This part holds the motor of a robot joint and closes its gear's grease room. From the gear ring's rear face, a 28 x 4 mm shaft seal starts at 1 mm, a floating 32 x 7 mm ball bearing at 5.5 mm and the 70 mm stator's 10 mm stack at 15.5 mm; its windings stand 4.5 mm beyond each end, within 66 mm across. The brake plate, 83 mm across, sits at 31 mm with four M3 screws at radius 38 mm (40, 100, 220, 295°), and its 70 mm skirt centres 5 mm deep in the stator's seat. The gear ring is 70 mm across and 7.5 mm wide, its rear half free for centring; inside it the gear's turning parts, 50.4 mm across, reach to its rear face; fourteen M3 screws on a 62 mm circle, every 30° and at 15 and 195°, come through it, pull 3 kN each and end at most 7.2 mm behind its face. The unit slides into an 85 mm bore past round lugs 7.4 mm across, centred on radius 40.5 mm at 0, 120 and 240° and cut off at radius 37.3 mm. We need 1,200 a year.

Seal, bearing, stator and gear must share one axis, so this is a turned piece, in 6061-T6, which also leads the motor's heat away.

The lugs leave radius 37.3 mm. A body of radius 37 mm passes them and leaves a 2 mm wall round the stator. The rear flange grows to 83 mm for the brake plate's screws, so three 10 mm notches let the lugs by; they cut 0.5 mm into the body and leave 1.5 mm of wall there. It is 9.5 mm thick, for blind M3 threads 6.5 mm deep.

The front floor is 6 mm thick, twice the diameter of the M3 screws that pull on it. Behind it a ring groove gives room for the screw tips and the windings, and leaves a 2.5 mm wall round the bearing. The stator stops on a 1.2 mm ledge. The bearing's shoulder stands 0.15 mm clear, so that the bearing can float. A 3.5 mm skirt centres on the gear ring. A film of flange sealant between their faces keeps the grease in, and thread locker closes the screws' through threads.

The part in CadQuery (millimetres):

```python
"""Large motor carrier. The gear ring's rear face lies at Z = 46; Z points to the brake plate, and angles run from X toward Y."""

import math
import cadquery as cq

WALL = 3.5  # housings and links
LEAD = 0.4  # lead-in chamfers
PLAY = 0.02
INNER_RING_TO = 17
CARRIER_WALL, CARRIER_FLOOR, CARRIER_FLANGE, STATOR_LEDGE = 2, 6, 9.5, 1.2
END_FLOAT = 0.15
CAP_ANGLES = (0, 120, 240)  # of the lugs, which take the screws of the housing's cap
PLATE_ANGLES = (40, 100, 220, 295)
BOSS_NOTCH = 10
PITCH = {3: 0.5}

# The standard parts on the rotor shaft
outer_ring = 32
width = 7
seal = (28, 4)  # outside, width

r = 46  # skin
gear = 20  # frame size of the strain wave set
gear_od = 70
gear_pcd = 62
gear_screws = 12
spline_width = 7.5
cup_length = 29
stator = 70
stack = 10
winding = 4.5
overhang = 1  # of the magnets beyond the stack

gear_r = gear * 1.27  # pitch radius: the frame size is in tenths of an inch
case_r = gear_od / 2 + CARRIER_WALL
board_r = r - WALL - 1
pillar_r = board_r - 3.5
spline_to = INNER_RING_TO + cup_length
front_bearing = spline_to + 5.5
rotor_from = front_bearing + width + 2
stack_from = rotor_from + overhang
stack_to = stack_from + stack
plate_from = stack_to + winding + 1


def polar(r, angle):
    return r * math.cos(math.radians(angle)), r * math.sin(math.radians(angle))


def spaced(count, first=0):
    return [first + k * 360 / count for k in range(count)]


def circle_of(r, angles):
    return [polar(r, angle) for angle in angles]


# The carrier centres on the rear half of the gear ring's width, less 0.25.
spline_pilot = spline_width / 2 - 0.25

front, seat = spline_to, stator / 2 + PLAY
hub, lip, flange = front_bearing + width, front - spline_pilot, plate_from - CARRIER_FLANGE
seal_r, ring_r = seal[0] / 2, outer_ring / 2

# Bore and floor of the room for the end windings
bore, floor = outer_ring + 5, spline_to + CARRIER_FLOOR

carrier = (
    cq.Workplane("XZ")
    .moveTo(seal_r, front + 1 + LEAD)
    .lineTo(seal_r + LEAD, front + 1)
    .lineTo(gear_r + 1, front + 1)
    .lineTo(gear_r + 1, front)
    .lineTo(gear_od / 2, front)
    .lineTo(gear_od / 2, lip + LEAD)
    .lineTo(gear_od / 2 + LEAD, lip)
    .lineTo(case_r - LEAD, lip)
    .lineTo(case_r, lip + LEAD)
    .lineTo(case_r, flange - 1)
    .tangentArcPoint((case_r + 1, flange), relative=False)
    .lineTo(board_r - LEAD, flange)
    .lineTo(board_r, flange + LEAD)
    .lineTo(board_r, plate_from - LEAD)
    .lineTo(board_r - LEAD, plate_from)
    .lineTo(seat + LEAD, plate_from)
    .lineTo(seat, plate_from - LEAD)
    .lineTo(seat, stack_from)
    .lineTo(seat - STATOR_LEDGE, stack_from)
    .lineTo(seat - STATOR_LEDGE, floor)
    .lineTo(bore / 2, floor)
    .lineTo(bore / 2, hub)
    .lineTo(ring_r + LEAD, hub)
    .lineTo(ring_r, hub - LEAD)
    .lineTo(ring_r, front_bearing - END_FLOAT)
    .lineTo(seal_r, front_bearing - END_FLOAT)
    .close()
    .revolve(360, (0, 0), (0, 1))
)

# From the gear's side
gear_angles = spaced(gear_screws)
module_angles = spaced(2, 180 / gear_screws)
gear_holes = (
    cq.Workplane("XY", origin=(0, 0, spline_to))
    .pushPoints(circle_of(gear_pcd / 2, gear_angles + module_angles))
    .circle(3 / 2)
    .extrude(CARRIER_FLOOR)
)

# From the brake's side
brake_side = cq.Workplane("XY", origin=(0, 0, plate_from))
plate_spots = circle_of(pillar_r, PLATE_ANGLES)
plate_holes = brake_side.pushPoints(plate_spots).circle(3 / 2).extrude(-6.5)
plate_pilots = brake_side.pushPoints(plate_spots).circle((3 - PITCH[3]) / 2).extrude(-(6.5 + 1.6))
carrier_notches = (
    brake_side.pushPoints(circle_of(board_r, CAP_ANGLES))
    .circle(BOSS_NOTCH / 2)
    .extrude(-(CARRIER_FLANGE + 1.5))
)

result = carrier.cut(gear_holes).cut(plate_holes).cut(plate_pilots).cut(carrier_notches)
```
